- Holds one arm of a quadcopter in its frame; four per aircraft, 400 a year.
- Datum: the block's middle, x outward along the arm, z up.
- Frame plates lie at z = ±12. Both have 3.2 mm holes at x = ±7, y = ±12. At x = 0, y = 10.4 the upper one has a hole of 7.6 mm, which passes an M4 screw's head, and the lower one a hole of 4.6 mm.
- The arm ends in a hollow neck, 18 mm outside and 14 mm inside, whose inner end comes to x = -9.5. It has a slot 3.04 mm wide in its top, with a round end centred at x = -6.1, and a side notch of 5 mm diameter about x = 0, y = 10.7.
- Worst load: 33 N up at the motor, 345 mm out, which is 11.4 N·m here.
- The motor must stand upright within half a degree.
- The arm must come out for repair, but never by itself if a screw slackens.
- Room: a post 5.5 mm across flats stands at x = 6, 19 mm to one side or the other. The hull's wall is at x = 17.

A slit clamp holds a round neck without play and lets it go with one screw. I mill it from 6061-T6, 22 x 30 x 24 mm. The width of 30 is what the post allows, and the height fills the gap between the plates.

The neck slides into an 18 mm bore until it meets a 1.5 mm lip. On the way, its slot runs over a 3 mm dowel in the block's top. The play of 0.04 mm at 8 mm radius is 0.3°, so the motor stands straight.

One M4 screw closes the 1.5 mm slit. I set it 10.4 mm from the axis, so close that it cuts 0.6 mm into the bore and lies in the neck's notch. Loose or tight, it bars the way out. Its thread is wholly in the lower half, so the halves draw together.

Eight M3 threads, four a side, tie the block to both plates and turn the arm's moment into a pair of forces.

CAD program (CadQuery, mm):

```python
"""Root block. A slit clamp for the stub's neck, with a lip to stop it and a dowel's hole to clock it."""

import cadquery as cq

CLEAR = {2.5: 2.7, 3: 3.2, 4: 4.3}       # close clearance holes
PITCH = {2.5: 0.45, 3: 0.5, 4: 0.7}
MOUTH = 0.6
BLOCK_L, BLOCK_W, BLOCK_H, BLOCK_R = 22, 30, 24, 2
BLOCK_HOLES = [(x, y) for x in (-7, 7) for y in (-12, 12)]
BLOCK_THREAD, BLOCK_LIP = 8, 1.5                 # the stub stops on the lip
PINCH_Y = 10.4
PINCH_THREAD = 7
KEY_X = -6.5
KEY_D = 3
KEY_L = 5
DOWEL_GRIP = 0.02                                # a dowel's hole is reamed that much under
NECK_D = 18
NECK_BORE = 14
SLIT_W = 1.5

block = (
    cq.Workplane("XY")
    .box(BLOCK_L, BLOCK_W, BLOCK_H)
    .edges("|Z").fillet(BLOCK_R)
    .faces(">Z").workplane(origin=(0, PINCH_Y, 0))
    .hole(4)
)

end, r = BLOCK_L / 2, NECK_D / 2
bore = [(-end, 0), (-end, NECK_BORE / 2), (BLOCK_LIP - end, NECK_BORE / 2), (BLOCK_LIP - end, r), (end - MOUTH, r), (end, r + MOUTH), (end, 0)]
block = block.cut(cq.Workplane("XY").polyline(bore).close().revolve(360, (0, 0, 0), (1, 0, 0)))
block = block.cut(cq.Workplane("XY").box(BLOCK_L, BLOCK_W, SLIT_W, centered=(True, False, True)))

block = (
    block
    .faces(">Z").workplane(origin=(0, PINCH_Y, 0))
    .hole(CLEAR[4], BLOCK_H - PINCH_THREAD)
    .faces(">Z").workplane(origin=(KEY_X, 0, 0))
    .hole(KEY_D - DOWEL_GRIP, KEY_L)
    .faces(">Z").workplane(origin=(0, 0, 0))
    .pushPoints(BLOCK_HOLES)
    .hole(3 - PITCH[3])
)
for side in (">Z", "<Z"):
    block = (
        block.faces(side).workplane(origin=(0, 0, 0))
        .pushPoints(BLOCK_HOLES)
        .hole(3, BLOCK_THREAD)
    )

result = block
```
